Design the coupling between a truck gearbox's output shaft and its propeller shaft, for up to 12.8 kN m, in road spray outside and oil inside. Measured rearward from the bearing that its front end clamps, the shaft's spline (30 teeth, module 2, 25°, 64 mm outside) bears from 21 to 67.3 mm, an M48 nut, 70 mm across flats and 20 mm high, seats at 69.3 mm, and an 80 mm lip seal stands from 8.5 to 18.5 mm in a cover that ends at 20.5 mm. The propeller shaft's hollow flange meets it at 79.3 mm with a 196.85 mm spigot and eight 3/8 inch bolts on a 184.15 mm circle; the yearly need is 1,500.

The seal fixes the hub at 80 mm outside. Over the spline's 64.4 mm grooves that leaves a wall of 7.8 mm, which sees about 220 MPa in shear at 12.8 kN m. Tempered 42CrMo4 carries this. The piece is forged, so little steel is cut away round the hub, then turned, broached and drilled. The seal's track is induction hardened and ground. A front edge only broken by 0.8 mm at 45°, from 78.4 to 80 mm, would be too short and steep for the lip, which it could cut or fold back as the hub is pushed in. So the hub has a lead-in from 76 to 80 mm over its first 6 mm, which ends 2.5 mm short of the seal. It is polished, and rounded where it meets the track. The wall thins to 5.8 mm at the front, but carries no torque there, as the spline bears only from 21 mm on.

The disc is 203.2 mm across and 14 mm thick. A cone from 80 to 96 mm leads the hub into it, where the torque turns outward.

The rear face has a recess 2 mm deep for the spigot, and one of 84 mm diameter, 10 mm deep, that clears the nut's 81 mm corners. Half of the nut stands out for the socket.

The eight bolts share 12.8 kN m / 92 mm = 139 kN, or 17 kN each. Their holes leave 4.5 mm to the rim.

The model, in FreeCAD:

```python
"""Output flange."""

from math import acos, cos, degrees, pi, radians, sin, tan

import FreeCAD as App
import Part
from FreeCAD import Vector


def polar(radius, angle):
    return Vector(radius * cos(radians(angle)), radius * sin(radians(angle)), 0)


def ring_of(radius, count, start=0):
    return [polar(radius, start + k * 360 / count) for k in range(count)]


EDGE = 0.8
PRESSURE_ANGLE = 25
SPLINE_MODULE = 2
OUTPUT_SPLINE = 30
LOW_X = (605, 655)
END_PLAY = 0.2
TAPER = 56
TAPER_X = LOW_X[1] + END_PLAY + 3.5
FLANGE_X = (TAPER_X + TAPER, 784, 794)
OUTPUT_FLANGE_D, FLANGE_PILOT, FLANGE_BOLTS, FLANGE_HOLE = 203.2, (196.85, 2), ring_of(184.15 / 2, 8), 10  # companion flange for a 1710 series propeller shaft


def spline_bore(teeth, turn=0):
    """Outline of the broach for a hub on a hobbed spline."""
    r, slope = SPLINE_MODULE * teeth / 2, radians(PRESSURE_ANGLE)
    radii = r - SPLINE_MODULE + 0.2, r - 0.4, r + 0.8, r + SPLINE_MODULE + 0.2
    rolled = [acos(r * cos(slope) / q) for q in radii]
    flank = [(q, degrees(pi / 2 / teeth + tan(slope) - slope - tan(a) + a)) for q, a in zip(radii, rolled)]
    return [polar(q, turn + k * 360 / teeth + a) for k in range(teeth) for q, a in [(q, -a) for q, a in flank] + flank[::-1]]


def spline_minor(teeth):
    return SPLINE_MODULE * (teeth - 2) + 0.4


def polygon_face(points):
    return Part.Face(Part.makePolygon(points + points[:1]))


length = FLANGE_X[2] - FLANGE_X[0]
seat = FLANGE_X[1] - FLANGE_X[0]
neck, back = seat - 16, seat - 4
bore_r, rim_r = spline_minor(OUTPUT_SPLINE) / 2, OUTPUT_FLANGE_D / 2

# Half section (r, z) with its edges broken
FLANGE_SECTION = [
    (bore_r + EDGE, 0),
    (38, 0),  # lead-in for the seal's lip: polished, and rounded where it meets the track
    (40, 6),
    (40, neck),
    (48, back),
    (rim_r - EDGE, back),
    (rim_r, back + EDGE),
    (rim_r, length - EDGE),
    (rim_r - EDGE, length),
    (42, length),
    (42, seat),
    (bore_r + EDGE, seat),
    (bore_r, seat - EDGE),
    (bore_r, EDGE),
]

broach = polygon_face(spline_bore(OUTPUT_SPLINE)).extrude(Vector(0, 0, length))

section = polygon_face([Vector(r, 0, z) for r, z in FLANGE_SECTION])
result = section.revolve(Vector(0, 0, 0), Vector(0, 0, 1), 360).cut(broach)

pilot_d, pilot_depth = FLANGE_PILOT
result = result.cut(Part.makeCylinder(pilot_d / 2, pilot_depth, Vector(0, 0, length - pilot_depth)))
result = result.cut([Part.makeCylinder(FLANGE_HOLE / 2, length, p) for p in FLANGE_BOLTS])

Part.show(result)
```
